Our centrifuge rotor, in anodised aluminium, has recesses cut from below between its tube pockets. At 13,500 rpm they act as a fan: drag is estimated at over 200 W open and 80 W if they are covered, and the whole machine may draw only 200 W. Please design that cover, 2,000 a year.

The rotor's underside, as radius and depth below the pocket mouths: a flat web at 11 mm depth, out to radius 56.8; a 45° cone down to radius 77 at 31.2, with a 3 mm fillet in the corner between web and cone; a flat to 82.5; a 45° chamfer to 86.2; an upright band from 27.5 up to 22; then the back, sloping inward at 45°. The recesses reach in to radius 51.6.

The cover stays on for life and is balanced with the rotor. It should add little energy to a burst. The bowl's wall is at radius 96 and its floor at depth 43. The rotor is autoclaved at 121 °C.

What counts is a smooth underside for very little weight. I draw the shroud from 0.3 mm aluminium 5052, which forms well and expands with the rotor in the autoclave. It weighs about 24,000 mm² x 0.3 x 0.00268 = 19 g.

It follows the rotor's underside. It lies on the web and on the outer band, which locate it, and keeps 0.2 mm from the cone and the lower flat so that these do not hold it off its seats. The central opening has a radius of 50 mm, 1.6 mm inside the innermost recess.

At the top of the band a 2 mm lip is rolled over the rotor's sloping back. It holds the shroud for good without screws, which would add drag and imbalance.

Spinning freely, the band would see 2,680 x (1,414 x 0.0865)² = 40 MPa, about a fifth of the sheet's yield. The bends at the foot have a 1 mm inner radius, over three thicknesses, so the thin sheet does not crack in drawing.

The band has a 1 mm drain hole at the middle of each of the 24 recesses, at depth 26. The shroud's joints are not tight, so steam gets in at the autoclave and condenses. Without drains the water would lie in the trough behind the band, where one gram to one side pulls with 0.001 x 1,414² x 0.086 = 172 N at full speed. Through the holes it is flung out as the rotor starts. The stress at the holes' edges is about 3 x 40 = 120 MPa, still below the sheet's yield. Before the lip is rolled, the shroud is turned until the holes face the recesses; 3° either way does no harm.

Air leaks out by the holes too. Even if it entered freely at the central opening, it would leave at about 100 m/s, 1.4 g/s in all, and take 0.0014 x 122² = 21 W. That would make the drag about 100 W, half that of the open recesses. The sheet lies on the web there and lets in less.

The part in OpenSCAD (millimetres):

```openscad
// Rotor shroud. It lies on the rotor's web and band, and its lip is rolled over the rotor's back.

$fn = 360;

POCKETS = 24;
POCKET_ANGLE = 45;
MOUTH_R = 55;
POCKET_D = 11;
POCKET_WALL = 1;
ROTOR_R = 86.2;
ROTOR_LOW = -31.2;
WEB = [-11, -8.5];
WEB_FILLET = 3;
// it covers the recesses, which would else work as a fan
SHROUD_T = 0.3;
SHROUD_EYE = 50;
SHROUD_GAP = 0.2;
SHROUD_BEND = 1;
SHROUD_LIP = 2;
// holes in the band, through which the spinning rotor flings out condensate
DRAIN_D = 1;
DRAIN_Z = -26;
FILLET_STEPS = 8;

// A solid of revolution about Z from corners [r, z], or [r, z, fillet].
module turned(outline) {
    rotate_extrude() polygon(rounded(outline));
}

// The points of a polygon from corners [x, y], or [x, y, fillet].
function rounded(corners) = let (n = len(corners)) [
    for (i = [0 : n - 1])
        let (c = corners[i])
        each len(c) > 2
            ? fillet(xy(corners[(i + n - 1) % n]), xy(c), xy(corners[(i + 1) % n]), c[2])
            : [c]
];

function xy(c) = [c[0], c[1]];
function unit(v) = v / norm(v);

// The arc of radius r that rounds corner c between its neighbours.
function fillet(before, c, after, r) =
    let (
        u = unit(before - c),
        v = unit(after - c),
        half = acos(u * v) / 2,
        centre = c + unit(u + v) * r / sin(half),
        start = c + u * r / tan(half) - centre,
        from = atan2(start[1], start[0]),
        sweep = sign(cross(-u, v)) * (180 - 2 * half)
    )
    [for (i = [0 : FILLET_STEPS])
        let (t = from + sweep * i / FILLET_STEPS)
        centre + r * [cos(t), sin(t)]];

function reversed(list) = [for (i = [len(list) - 1 : -1 : 0]) list[i]];

// [r, z] of a place in a pocket's section: down its axis from the mouth, and outward across it.
function along_pocket(depth, across) = [
    MOUTH_R + depth * sin(POCKET_ANGLE) + across * cos(POCKET_ANGLE),
    across * sin(POCKET_ANGLE) - depth * cos(POCKET_ANGLE)
];

// Where the cone that lies so far from the pockets' axes has that radius or height.
function on_cone(across, r = undef, z = undef) =
    let (p = along_pocket(0, across), slope = tan(POCKET_ANGLE))
    is_undef(z) ? [r, p[1] - (r - p[0]) / slope] : [p[0] - (z - p[1]) * slope, z];

SHELL = POCKET_D / 2 + POCKET_WALL;
ROTOR_BAND = [
    on_cone(SHELL, r = ROTOR_R),
    [ROTOR_R, ROTOR_LOW + 3.7],
    [ROTOR_R - 3.7, ROTOR_LOW]
];

// The shroud's section from its eye to its band, so far out from its inner face.
function shroud_line(out) =
    let (
        gap = SHROUD_GAP + out,
        mitre = tan(POCKET_ANGLE / 2),
        top = WEB[0] - out,
        low = ROTOR_LOW - gap,
        bend = SHROUD_BEND + out,
        foot = ROTOR_BAND[2][0] + gap * mitre
    )
    [
        [SHROUD_EYE, top],
        concat(on_cone(-SHELL - gap, z = top), [WEB_FILLET - gap]),
        concat(on_cone(-SHELL - gap, z = low), [bend]),
        [foot, low, bend],
        [ROTOR_R + out, low + ROTOR_R + out - foot, bend]
    ];

roll = POCKET_ANGLE;

r = ROTOR_BAND[0][0];
z = ROTOR_BAND[0][1];
tip_r = r - SHROUD_LIP * sin(roll);
tip_z = z + SHROUD_LIP * cos(roll);

difference() {
    turned(concat(
        shroud_line(0),
        [
            [r, z],
            [tip_r, tip_z],
            [tip_r + SHROUD_T * cos(roll), tip_z + SHROUD_T * sin(roll)],
            [r + SHROUD_T, z + SHROUD_T * tan(roll / 2)]
        ],
        reversed(shroud_line(SHROUD_T))
    ));
    // The first pocket lies at 0 degrees, and the recesses midway between pockets.
    for (k = [0 : POCKETS - 1])
        rotate([0, 0, (k + 0.5) * 360 / POCKETS])
            translate([ROTOR_R, 0, DRAIN_Z])
                rotate([0, 90, 0])
                    cylinder(d = DRAIN_D, h = 4 * SHROUD_T, center = true, $fn = 24);
}
```
